Inside each rubber suction pad there has to be something stiff that passes the lifting pull from hub to rubber. That is your part: 2,400 a year, working pull 981 N.

Datum: its top face and centre. An aluminium hub, 72 mm across, sits on that face and seals on a ring between 30 and 34 mm radius. Four M6 screws on a 49 mm circle come up from below into the hub. The hub has one 6 mm air duct at 24 mm radius, at 45 degrees to the screws. Fitters must be able to mount the pad in any of its four positions.

The rubber is moulded round your part from 36.5 mm radius outward, 2 mm thick above and 3 mm below, to an outside diameter of 149 mm. It mustn't peel off, even with oil about. Stay within 8 mm of thickness.

A flat steel disc does this job: S235 plate, 6 mm thick, laser cut with all its holes in one pass. The diameter of 136 mm leaves up to 6.5 mm of rubber round the rim.

The weakest place is the screw circle, where the holes leave about 96 mm of metal. If the whole pull acted at the rim, 43.5 mm further out, the stress would be 6 x 981 x 43.5 / (96 x 6²) = 74 MPa. Half the thickness would see four times that, above the yield of 235 MPa.

Four 8 mm air holes at 24 mm radius mean that one always meets the hub's duct, whichever way round the pad is mounted. The sealing ring has no holes in it. Further out, six 8 mm holes on a 109 mm circle let the rubber above and below join through the disc. Together with a bonding primer all over, they keep the pad from peeling.

The part in CadQuery (millimetres):

```python
"""Backing disc. Heights are from the sheet that the pad grips, so the top face, the brief's datum, is at z = 17."""

import cadquery as cq

M6_CLEAR = 6.6
HUB_Z = 17
DUCT_R = 24
BOLT_CIRCLE = 49
DISC_D, DISC_T, KEY_HOLE, KEY_CIRCLE, KEYS = 136, 6, 8, 109, 6  # backing disc
HUB_BOLTS = 4

disc = (
    cq.Workplane("XY")
    .workplane(offset=HUB_Z - DISC_T)
    .circle(DISC_D / 2)
    .polarArray(BOLT_CIRCLE / 2, 45, 360, HUB_BOLTS)
    .circle(M6_CLEAR / 2)
    .polarArray(DUCT_R, 0, 360, HUB_BOLTS)  # one meets the hub's duct, whichever way round the pad is screwed on
    .circle(KEY_HOLE / 2)
    .polarArray(KEY_CIRCLE / 2, 0, 360, KEYS)  # the rubber keys through these
    .circle(KEY_HOLE / 2)
    .extrude(DISC_T)
)

result = disc
```
